This part joins a pump lever to its shaft and ends the lever's swing. Distances in mm outward from the press's side face, on the shaft's axis.

1. The shaft is 16 across, ends at 17 and has a 4 mm cross hole at 12.5, parallel to the lever.
2. A fixed plate, 8 thick, lies on the face. In its 32 window two teeth point inward, one to the front and one to the back. Each is 40° wide, with its tip on a circle of 17.5.
3. The lever is a rod 14 across, threaded M14 x 1.5 for 17 mm. Its axis crosses the shaft's at 27.5.
4. It swings 85° forward from upright and must stop hard at both ends.
5. Pumping torque is 9.6 N m. At the stops a hand may pull 250 N at 275 from the axis; none of that may reach the shaft as torque.
6. The bench is 25 below the axis.
7. 300 a year.

At the stops the torque is 250 N × 0.275 m = 69 N m, so the stops belong on the hub itself, ahead of the pin that drives the shaft. The hub is turned from 420 stainless. Its neck, 27 across, reaches into the plate's window, and two milled notches of 125° (the tooth's 40° plus the swing's 85°) leave two lugs of 55°. Each lug takes about 3.1 kN on 4.75 x 7.5 mm, or 87 MPa.

The neck starts 0.5 off the press's face, and the notches are as deep as the plate is thick, so nothing rubs.

The shaft's bore stops 0.5 past the neck. That leaves the 31 mm head solid for the lever's thread, with 3 mm of metal between the two holes. The lever's hole starts with a plain socket 2.5 deep, so the thread begins below the surface.

CAD program (build123d, mm):

```python
"""Lever hub. Two notches in its neck leave the lugs that meet the stop plate's teeth.

The origin is on the shaft's axis, 17 out from the press's side face. Z points outward and Y up the upright lever,
so UP and FRONT here are only the program's +Z and -Y. HUB_X and HUB_PIN_X count the press's side face as 115.
"""

from math import radians, tan
from build123d import *

UP = (0, 0, 1)
FRONT = (0, -1, 0)
LOOSE = 0.1
EDGE = 0.5  # chamfer
DRILL_POINT = 118
FINE_PITCH = 1.5
SPARE_THREAD = 2.5  # millimetres tapped past a screw's tip
BLOCK_RIGHT = 115
SWING = 85  # degrees forward from upright
HUB_X = 132
HUB_D = 31
HUB_L = 21
HUB_EDGE = 1.5
HUB_NECK_D = 27
LEVER_D = 14
LEVER_SOCKET = 2.5
LEVER_THREAD_L = 17
LEVER_TAPPED = LEVER_SOCKET + LEVER_THREAD_L + SPARE_THREAD
LEVER_DRILLED = 24.5
HUB_GAP = 0.5  # to what lies before and behind its lugs
HUB_NECK_L = HUB_X - BLOCK_RIGHT - HUB_GAP
HUB_BORE_END = 0.5  # past the neck
HUB_PIN_X = 127.5
HUB_PIN_D = 4
PLATE_T = 8
TEETH_AT = (0, 180)
TOOTH_ANGLE = 40
NOTCH_ANGLE = TOOTH_ANGLE + SWING
NOTCHES_FROM = [middle + TOOTH_ANGLE / 2 - NOTCH_ANGLE for middle in TEETH_AT]
SHAFT_D = 16


def point_length(d, angle=DRILL_POINT):
    """How far a drill's point runs ahead of the diameter d."""
    return d / 2 / tan(radians(angle / 2))


def half_section(*corners):
    """The sketch of a turned shape, from corners (diameter, z)."""
    with BuildSketch(Plane.XZ) as sketch:
        Polygon(*[(d / 2, z) for d, z in corners], align=None)
    return sketch.sketch


def stepped(start, *steps):
    """The half section of a stepped shaft that begins at z = start; each step is (diameter, z of its end)."""
    corners, z = [(0, start)], start
    for d, end in steps:
        corners += [(d, z), (d, end)]
        z = end
    return half_section(*corners, (0, z))


def band(inner_d, outer_d, start, length):
    """The half section of a ring or groove."""
    return half_section((inner_d, start), (outer_d, start), (outer_d, start + length), (inner_d, start + length))


def drill(at, way, *steps, flat=False):
    """Cuts a stepped hole; each step is (diameter, depth). It ends in a drill's point unless it is flat."""
    corners, z = [(0, 0)], 0
    for d, depth in steps:
        corners += [(d, z), (d, depth)]
        z = depth
    point = 0 if flat else point_length(steps[-1][0])
    section = half_section(*corners, (0, z + point))
    revolve(Plane(at, z_dir=way).location * section, Axis(at, way), mode=Mode.SUBTRACT)


def rims(builder, *circles):
    """The round edges at each (diameter, z)."""
    return [
        edge
        for edge in builder.edges().filter_by(GeomType.CIRCLE)
        if any(abs(2 * edge.radius - d) < 1e-3 and abs(edge.arc_center.Z - z) < 1e-3 for d, z in circles)
    ]


notch = band(SHAFT_D / 2, HUB_D, -HUB_NECK_L, PLATE_T)
with BuildPart() as hub:
    revolve(stepped(-HUB_NECK_L, (HUB_NECK_D, 0), (HUB_D, HUB_L)), Axis.Z)
    drill((0, 0, -HUB_NECK_L), UP, (SHAFT_D, HUB_NECK_L + HUB_BORE_END), flat=True)
    chamfer(rims(hub, (HUB_D, 0), (HUB_D, HUB_L)), HUB_EDGE)
    chamfer(rims(hub, (SHAFT_D, -HUB_NECK_L), (HUB_NECK_D, -HUB_NECK_L)), EDGE)
    for start in NOTCHES_FROM:
        revolve(notch.rotate(Axis.Z, start), Axis.Z, NOTCH_ANGLE, mode=Mode.SUBTRACT)
    drill((0, HUB_D / 2, HUB_L / 2), FRONT, (LEVER_D + LOOSE, LEVER_SOCKET), (LEVER_D, LEVER_TAPPED), (LEVER_D - FINE_PITCH, LEVER_DRILLED))
    drill((0, HUB_D / 2, HUB_PIN_X - HUB_X), FRONT, (HUB_PIN_D, HUB_D))

result = hub.part
```
